Small driving gear for a servo's third mesh. It turns on a fixed, hardened 1.2 mm pin at up to 4,200 rpm, together with a brass wheel that drives it.

Datum is the wheel's top face. The wheel is 0.9 mm thick with a 2.2 mm bore, and must sit true and never slip at 10 mN m, the stall torque. Below it the deck has a thrust face at −1.0 mm, which the brass may not rub. The mating wheel has 48 teeth, module 0.2, 20 degrees, shift −0.35, at 6.0 mm centres, from 0.4 to 1.4 mm. The reduction is 4. The next gear on the same pin starts at 1.75 mm. Make 50,000 a year; our own hobs stop at module 0.3.

Twelve teeth give the reduction of 4. They carry 10 mN m / 1.2 mm = 8.3 N and meet four times as often as the wheel's, so the pinion is hardened 42CrMo4 running on brass.

Module 0.2 is below our hobs. The volume pays for a tool, so the piece is metal injection moulded with a cored bore. The bore is reamed to 1.22 mm before hardening, for 0.02 mm of play on the pin. The spigot is ground afterwards on an arbor, so that the wheel runs true to the bore.

The spigot is 2.23 mm across, a 0.03 mm press in the wheel, with a 0.1 mm chamfer to start it. The ends of the teeth form the shoulder. At 0.95 mm it is 0.05 mm longer than the wheel is thick, so steel meets the thrust face and brass doesn't. The teeth run 1.7 mm up and leave 0.05 mm to the next gear.

The model, in CadQuery:

```python
"""Pinion 2."""

import math
import cadquery as cq


class Gear:
    def __init__(self, module, teeth, shift, z0, z1):
        self.module = module
        self.teeth = teeth
        self.shift = shift
        self.z0 = z0
        self.z1 = z1


SHIFT = 0.35
WHEEL_2 = Gear(0.2, 45, -SHIFT, 14.5, 15.4)
PINION_2 = Gear(0.2, 12, SHIFT, WHEEL_2.z1, 17.1)
PRESSURE_ANGLE = 20
BACKLASH = 0.01
END_PLAY = 0.05
HARD_PLAY = 0.02                    # of the reamed bore on the pin
SPIGOT_D, PRESS = 2.2, 0.03         # the wheels' reamed bore, and what the pinions' spigots are larger
SPIGOT_CHAMFER = 0.1


def tip_r(gear):
    return gear.module * (gear.teeth / 2 + gear.shift + 1)


def root_r(gear):
    return gear.module * (gear.teeth / 2 + gear.shift - 1.25)


CENTRE_PIN_D = 1.2


def polar(r, degrees):
    return r * math.cos(math.radians(degrees)), r * math.sin(math.radians(degrees))


def teeth(gear):
    """Involute teeth, the first one on +X."""
    angle, pitch = math.radians(PRESSURE_ANGLE), 360 / gear.teeth
    base, root, tip = gear.module * gear.teeth / 2 * math.cos(angle), root_r(gear), tip_r(gear)
    at_pitch = (math.pi / 2 + 2 * gear.shift * math.tan(angle) - BACKLASH / gear.module) / gear.teeth

    def half(r):
        roll = math.acos(min(base / r, 1))
        return math.degrees(at_pitch + math.tan(angle) - angle - math.tan(roll) + roll)

    foot = max(base, root)
    middle = (foot + tip) / 2
    plan = cq.Workplane("XY").moveTo(*polar(root, -half(foot)))
    for at in (k * pitch for k in range(gear.teeth)):
        if foot > root:
            plan = plan.lineTo(*polar(foot, at - half(foot)))
        plan = (
            plan
            .threePointArc(polar(middle, at - half(middle)), polar(tip, at - half(tip)))
            .threePointArc(polar(tip, at), polar(tip, at + half(tip)))
            .threePointArc(polar(middle, at + half(middle)), polar(foot, at + half(foot)))
        )
        if foot > root:
            plan = plan.lineTo(*polar(root, at + half(foot)))
        plan = plan.threePointArc(polar(root, at + pitch / 2), polar(root, at + pitch - half(foot)))
    return plan.close()


def spigot_length(wheel):
    """The spigot stands a little below its wheel, as the gear's thrust face."""
    return wheel.z1 - wheel.z0 + END_PLAY


gear = PINION_2
wheel = WHEEL_2
bore = CENTRE_PIN_D + HARD_PLAY
seat = SPIGOT_D + PRESS

result = (
    cq.Workplane("XY")
    .circle(seat / 2)
    .extrude(-spigot_length(wheel))
    .faces("<Z").edges().chamfer(SPIGOT_CHAMFER)
    .union(teeth(gear).extrude(gear.z1 - gear.z0))
    .faces(">Z").workplane()
    .hole(bore)
)
```
